The turret's plastic hood and doors need a firm edge to be screwed to. It is carried by the turret's round steel deck, 12 mm thick and 350.3 mm in radius.

Heights count from the deck's underside, angles from the arm's direction. The covers are 4 mm thick and lean in by 3° as they rise. Their inside radius is 356.1 mm at the screws, 83 mm up, and 355.6 mm at 93 mm. They have eight M5 screws, at 67, 104, 145 and 172° to each side, put in from outside with no access behind. A steel stay for the hood's rear seam is welded on at 180°. Keep the front clear for 60° to each side, for arm and hoses.

The covers weigh a few kilograms, but rubble hits them and the breaker shakes them. 150 a year.

This is a strip of 5 mm S355, laser-cut, rolled to an outside radius of 355.5 mm and welded round the deck's edge. Its inside radius is 350.5 mm, so it slips over the deck with 0.2 mm to spare. The lower edge is level with the deck's underside and the top stands at 93 mm, 10 mm above the screws.

The covers lean and the strip is upright, which is easier to roll. It therefore nearly touches them at its top edge, with 0.1 mm, and leaves 0.6 mm at the screws, which the plastic takes up as they are tightened.

Nobody can hold a nut behind the hood, so the eight holes are tapped M5 in the strip itself. Five millimetres give six turns of thread, enough for covers. They are drilled after rolling, so that they stay round and point outward.

The ring covers 233° and leaves 63.5° open on each side of the arm.

The model, in CadQuery:

```python
"""Turret rim. The deck's underside, from which the brief counts heights, is at z = 525; the arm points along x."""

import math
import cadquery as cq

PAN_T = 5
SEAT_Z = 468
RING_H = 42
RING_STEP = 10
RING_RECESS = 3
DECK_Z = SEAT_Z + RING_H + RING_STEP - RING_RECESS
DECK_SEAT_T = 20
DECK_T = 12
DECK_TOP = DECK_Z + DECK_SEAT_T
COVER_T = 4
COVER_DRAFT = 3
COVER_SCREW = 5
HOOD_Z = 592
HOOD_R = 361
RIM_T = 5
RIM_TOP = 618
HOOD_SCREWS, DOOR_SCREWS, HOOD_SCREW_Z = (67, 104), (145, 172), 608  # angles from the arm
RIM_GAP = 63.5


def polar(length, angle):
    return length * math.cos(math.radians(angle)), length * math.sin(math.radians(angle))


SLOPE = math.tan(math.radians(COVER_DRAFT))

RIM_R = HOOD_R - COVER_T - (RIM_TOP - HOOD_Z) * SLOPE - 0.1
RIM_SCREWS = [side * angle for side in (1, -1) for angle in HOOD_SCREWS + DOOR_SCREWS]


def hood_screw(angle, z=HOOD_SCREW_Z):
    """Where a screw's head bears on the drum."""
    return cq.Plane(origin=(*polar(HOOD_R - (z - HOOD_Z) * SLOPE, angle), z), normal=(*polar(1, angle), SLOPE))


rim = (
    cq.Workplane("XZ")
    .moveTo(RIM_R - RIM_T, DECK_TOP - DECK_T)
    .rect(RIM_T, RIM_TOP - (DECK_TOP - DECK_T), centered=False)
    .revolve(360 - 2 * RIM_GAP, (0, 0, 0), (0, 1, 0))
    .rotate((0, 0, 0), (0, 0, 1), RIM_GAP)
)
for angle in RIM_SCREWS:
    rim = rim.cut(cq.Workplane(hood_screw(angle)).circle(COVER_SCREW / 2).extrude(-(COVER_T + 2 * PAN_T)))

result = rim
```
